The electronics of a palm-sized FPV quadcopter need a light cover that also aims the camera; 10,000 a year. The datum is the craft's centre at the height of two M2-tapped posts, which stand at x = ±18.0 mm; some frames of this class have a third at y = +18.0 mm. Four duct rims, 37.4 mm across, top out at the same height round (±22.6, ±22.6), and their air must stay free. Below the cover sits a 20 mm square board stack that gives off heat, with wiring up to 15.1 mm high. The camera has a 10.2 mm lens ring centred at y = -20, 9.0 mm up, looking 15 degrees upward, and a 12 mm square board whose front lies 9 mm behind the lens's face. A separate clamp backs that board, held by 1.2 mm screws from below at (±7.7, -7), against faces 8.1 mm up. Expect falls from 1.5 m.

A cover in plain sight that takes knocks suits ABS, moulded 0.9 mm thick to stay light.

The body is narrow between the ducts and widens only into two ears, which reach the posts. The rims leave just 7.8 mm between them, less than the camera's width, so the body's foot overhangs them, by up to 2.9 mm beside the nose. It stays outside the circles of the 31 mm propellers and covers up to 3% of each duct's mouth, which remains larger than the 32 mm throat below it. The ears are solid near their ends, where a fall would snap a thin shell. Each screw sits in a 3.7 mm counterbore on a 0.9 mm floor. A third boss in the tail suits frames with a rear post.

Two ribs, 10.6 mm apart, seat the front of the 12 mm camera board with 0.7 mm of lap on each side. A 2 mm land on each leans back 15 degrees, which sets the camera's angle. Two bosses with 1 mm pilots take the clamp's screws. The lens ring stands about 0.5 mm out of its hole, which keeps the wall out of a wide view but exposes the ring.

Roof vents and a window in each side let heat out. The roof openings come free along the mould's opening; the windows and the lens hole need three slides.

The model, in CadQuery:

```python
"""Canopy. The nose points to -y; z = 0 is the lower edge, 0.7 mm above the tops of the posts."""

import math
import cadquery as cq

DRAFT = 2
WHOOP = 25.5 / math.sqrt(2)
M2_CLEAR = 2.2
CANOPY_WALL = 0.9
CANOPY = [  # z, y of nose, tail and ears; half widths at nose, cheek, flank, ear's front root, ear, rear root, flank, hip, tail
    (-2.4, -21.9, 26.6, 0, 6.4, 8.5, 11.1, 16.7, 24.0, 16.7, 10.9, 7.0, 5.4),
    (-0.3, -21.7, 26.4, 0, 6.3, 8.4, 11.0, 16.5, 23.9, 16.4, 10.7, 6.9, 5.3),
    (0.7, -21.5, 26.1, 0, 6.2, 8.3, 10.9, 16.3, 23.7, 16.1, 10.4, 6.8, 5.2),
    (1.3, -21.3, 25.7, 0, 6.1, 8.2, 10.8, 15.0, 18.6, 14.0, 9.7, 6.7, 5.1),
    (3.8, -20.7, 23.9, 0, 6.0, 8.1, 10.6, 12.7, 13.1, 11.6, 8.8, 6.5, 4.8),
    (8.3, -19.5, 18.7, -1, 5.9, 7.9, 10.2, 10.7, 10.6, 9.5, 7.7, 6.3, 4.5),
    (13.1, -18.3, 9.8, -3, 5.6, 7.5, 8.2, 8.3, 8.2, 7.9, 7.2, 6.0, 4.2),
    (15.7, -16.8, 0.2, -8, 5.3, 6.6, 6.8, 6.8, 6.8, 6.7, 6.5, 5.6, 3.9),
    (16.8, -12.7, -6.1, -9.4, 2.6, 3.0, 3.1, 3.1, 3.1, 3.1, 3.1, 2.8, 2.0),
    (16.9, -9.9, -8.9, -9.4, 0.4, 0.5, 0.5, 0.5, 0.5, 0.5, 0.5, 0.5, 0.4),
]
HOLLOW_REACH = 17  # the ears are solid beyond this
CHIN_W, CHIN_H, CHIN_R, LIP_X, LIP_H = 7.3, 1.6, 0.8, 22.9, 1.2
CHEVRON_HALF, CHEVRON_TIP, CHEVRON_SWEEP, CHEVRON_W = 4, -10.8, 1.9, 2.7
ROOF_SLOT = [(-1.2, 0.3), (3, 0.3), (5.4, 2), (4.9, 5), (1.3, 3), (1.1, 1.5), (-1.2, 1.5)]
WINDOW = [(-4.7, 8), (-0.2, 4.7), (4.6, 10.8), (-4, 13.2)]  # y, z
SCREW_BOSS_D, SCREW_BOSS_DROP, SCREW_FLOOR, COUNTERBORE = 5.5, 0.7, 0.9, 3.7
CANOPY_BOSSES = [(-WHOOP, 0), (WHOOP, 0), (0, WHOOP)]  # the one in the tail takes no screw on this frame
LENS_Y, LENS_Z, LENS_TILT, LENS_D, LENS_PLAY, LENS_PROUD = -20, 8.3, 15, 10.2, 0.3, 0.5
RIB_GAP, RIB_FOOT, RIB_SEAT, RIB_T = 10.6, 3.4, 2, 0.6  # the camera's front seat
BRACKET_TOP = 7.4
BRACKET_SCREWS = [(-7.7, -7), (7.7, -7)]
BRACKET_BOSS_D = 2.8
BRACKET_PILOT = 1
BRACKET_PILOT_L = 3.5
LENS_HEAD = 2.6
CAMERA_BACK = 9


def polar(r, angle):
    return r * math.cos(math.radians(angle)), r * math.sin(math.radians(angle))


def spread(length, angle):
    """How far a face that leans by this angle moves sideways over a length."""
    return length * math.tan(math.radians(angle))


def cone(r1, r2, height, foot, direction=(0, 0, 1)):
    return cq.Workplane(obj=cq.Solid.makeCone(r1, r2, height, cq.Vector(*foot), cq.Vector(*direction)))


def polygon(points):
    return cq.Wire.makePolygon([cq.Vector(x, y, 0) for x, y in points], close=True)


def flared(outline, radius, plane, length, angle):
    """A prism with rounded corners that widens along the plane's normal."""
    face = cq.Face.makeFromWires(outline)
    start = face.fillet2D(radius, face.Vertices()).outerWire()
    end = start.offset2D(spread(length, angle), "intersection")[0].translate(cq.Vector(0, 0, length))
    return cq.Workplane(obj=cq.Solid.makeLoft([start, end]).moved(plane.location))


def waterline(row, reach=math.inf):
    """Control points round the canopy at one height, from the nose by the left ear to the tail and back."""
    z, nose, tail, mid, *widths = row
    face, cheek, flank, root, ear, rear_root, rear_flank, hip, end = (min(w, reach) for w in widths)
    front, back = mid - nose, tail - mid
    half = [(0.45 * face, -front), (face, -front), ((face + cheek) / 2, -0.87 * front), (cheek, -0.66 * front),
            (flank, -0.4 * front), (root, -0.2 * front), (0.85 * ear + 0.15 * root, -0.15 * front),
            *((ear, k * front) for k in (-0.135, -0.06, 0.06, 0.135)),
            (0.85 * ear + 0.15 * rear_root, 0.15 * front), (rear_root, 0.2 * front), (rear_flank, 0.4 * front),
            (hip, 0.7 * back), ((hip + end) / 2, 0.9 * back), (end, back), (0.45 * end, back)]
    return [cq.Vector(x, mid + y, z) for x, y in half] + [cq.Vector(-x, mid + y, z) for x, y in half[::-1]]


def faired(rings):
    """Twice as many rings, on the smooth surface that the given ones control."""
    out = [rings[0]]
    for k in range(1, len(rings)):
        out.append([(a + b) / 2 for a, b in zip(rings[k - 1], rings[k])])
        out.append([(a + b * 6 + c) / 8 for a, b, c in zip(*rings[k - 1:k + 2])] if k < len(rings) - 1 else rings[k])
    return out


def controlled_spline(p):
    """The cubic B-spline with these control points and even knots, drawn through its points at the knots."""
    inner = p[2:-2]
    through = [
        p[0],
        (p[1] * 3 + p[2] * 7 + p[3] * 2) / 12,
        *((a + b * 4 + c) / 6 for a, b, c in zip(inner, inner[1:], inner[2:])),
        (p[-2] * 3 + p[-3] * 7 + p[-4] * 2) / 12,
        p[-1],
    ]
    return cq.Edge.makeSpline(
        through,
        tangents=[(p[1] - p[0]) * 3, (p[-1] - p[-2]) * 3],
        parameters=[float(k) for k in range(len(through))],
        scale=False,
    )


def canopy_body(wall=0.0):
    """The canopy's outer body, or with a wall the room inside it, which leaves out the ears."""
    rows = [waterline(row, HOLLOW_REACH - row[0] / 2) for row in (CANOPY[0], *CANOPY[3:])] if wall else [waterline(row) for row in CANOPY]
    rings = faired(faired(rows))
    last, half, sections = len(rings) - 1, len(rings[0]) // 2, []
    for k, ring in enumerate(rings):
        points = []
        for i, p in enumerate(ring[:half]):
            along, up = ring[i + 2] + ring[i + 1] - ring[i - 1] - ring[i - 2], rings[min(k + 1, last)][i] - rings[max(k - 1, 0)][i]
            q = p - along.cross(up).normalized() * wall
            points.append(cq.Vector(q.x, q.y, p.z - wall * (k == last)) if k in (0, last) else q)
        points = [cq.Vector(0, points[0].y, points[0].z), *points, cq.Vector(0, points[-1].y, points[-1].z)]
        sides = (points, [cq.Vector(-p.x, p.y, p.z) for p in points[::-1]])
        sections.append(cq.Wire.assembleEdges([controlled_spline(side) for side in sides]))
    return cq.Workplane(obj=cq.Solid.makeLoft(sections))


LENS_PLANE = cq.Plane(origin=(0, LENS_Y, LENS_Z), xDir=(1, 0, 0), normal=(0, *polar(1, 180 - LENS_TILT)))


def canopy_underside():
    """All that lies under the lower edge, but for the chin and the lips of the ears."""
    chin = (
        cq.Workplane("XZ", origin=(0, LENS_Y, 0))
        .polyline([(0.2 - CHIN_W / 2, -CHIN_H), (CHIN_W / 2 - 0.2, -CHIN_H), (CHIN_W / 2, 0), (-CHIN_W / 2, 0)])
        .close()
        .extrude(3, both=True)
        .edges("|Y").edges("<Z")
        .fillet(CHIN_R)
    )
    flare = 2 * spread(LIP_H, 8)
    lip = (
        cq.Workplane("XY", origin=(LIP_X + 2.1, 0, -LIP_H))
        .rect(4, 10)
        .workplane(offset=LIP_H)
        .rect(4 + flare, 10 + flare)
        .loft()
    )
    under = cq.Workplane("XY").box(80, 80, 15).translate((0, 0, -7.5))
    return under.cut(chin).cut(lip).cut(lip.mirror("YZ"))


def behind_lens(depth, z):
    """y and z, at this height, of the tilted plane that lies so deep behind the lens's face."""
    middle = LENS_PLANE.toWorldCoords((0, 0, -depth))
    return middle.y + (z - middle.z) * math.tan(math.radians(LENS_TILT)), z


def canopy_fittings():
    """Screw bosses, and the two ribs that seat the front of the camera's board."""
    low, high = (behind_lens(CAMERA_BACK, z)[0] for z in (RIB_FOOT, RIB_FOOT + RIB_SEAT))
    top = CANOPY[-1][0] + 1
    rib = (
        cq.Workplane("YZ", origin=(RIB_GAP / 2 - 1, 0, 0))
        .polyline([(low - RIB_T, RIB_FOOT), (low, RIB_FOOT), (high, RIB_FOOT + RIB_SEAT), (high + 0.2, top), (low - RIB_T - 0.2, top)])
        .close()
        .extrude(8)
    )
    beside = cq.Plane(origin=(RIB_GAP / 2, 0, RIB_FOOT), xDir=(0, 1, 0), normal=(1, 0, 0.012))
    rib = rib.cut(cq.Workplane(beside).rect(60, 60).extrude(-5))
    fittings = rib.union(rib.mirror("YZ"))
    r = SCREW_BOSS_D / 2 - 0.1
    for x, y in CANOPY_BOSSES:
        fittings = fittings.union(cone(r, r + spread(top, DRAFT / 2), top, (x, y, -SCREW_BOSS_DROP)))
    for x, y in BRACKET_SCREWS:
        foot = (x, y, BRACKET_TOP)
        fittings = (
            fittings
            .union(cone(BRACKET_BOSS_D / 2, BRACKET_BOSS_D / 2 + 0.15, top - BRACKET_TOP, foot))
            .cut(cq.Workplane("XY", origin=foot).circle(BRACKET_PILOT / 2).extrude(BRACKET_PILOT_L))
            .cut(cone(BRACKET_PILOT / 2 + 0.2, BRACKET_PILOT / 2, 0.2, foot))
        )
    return fittings


def canopy_openings():
    """Roof vents and counterbores, all open upward."""
    tip, wing = CHEVRON_TIP, CHEVRON_TIP + CHEVRON_SWEEP
    chevron = [(0, tip), (CHEVRON_HALF, wing), (CHEVRON_HALF, wing + CHEVRON_W), (0, tip + CHEVRON_W),
               (-CHEVRON_HALF, wing + CHEVRON_W), (-CHEVRON_HALF, wing)]
    vents = cq.Plane.named("XY", (0, 0, 12))
    openings = flared(polygon(chevron), 0.3, vents, 6, 1).union(flared(polygon(ROOF_SLOT), 0.3, vents, 6, 1))
    for x, y in CANOPY_BOSSES:
        openings = (
            openings
            .union(cone(COUNTERBORE / 2, COUNTERBORE / 2 + 0.2, 12, (x, y, SCREW_FLOOR - SCREW_BOSS_DROP)))
            .union(cone(M2_CLEAR / 2, M2_CLEAR / 2 + 0.05, SCREW_FLOOR, (x, y, -SCREW_BOSS_DROP)))
        )
    return openings


def canopy_windows():
    """Left window, right window and lens hole, each run out to the side that it opens to."""
    outline = polygon(WINDOW).offset2D(-0.1, "intersection")[0]
    window = flared(outline, 0.5, cq.Plane.named("YZ", (5.8, 0, 0)), 40, 1)
    r = (LENS_D + LENS_PLAY) / 2 - 0.02
    z = LENS_PLANE.toWorldCoords((0, 0, -LENS_PROUD - CANOPY_WALL / 2)).z
    lens = cone(r, r + spread(30, 0.6), 30, (0, LENS_Y + LENS_HEAD + 1, z), (0, -1, 0))
    return window, window.mirror("YZ"), lens


fittings = canopy_fittings()
canopy = (
    canopy_body()
    .cut(canopy_underside().cut(fittings))
    .cut(canopy_body(CANOPY_WALL).cut(fittings))
    .cut(canopy_openings())
)
for opening in canopy_windows():
    canopy = canopy.cut(opening)

result = canopy
```
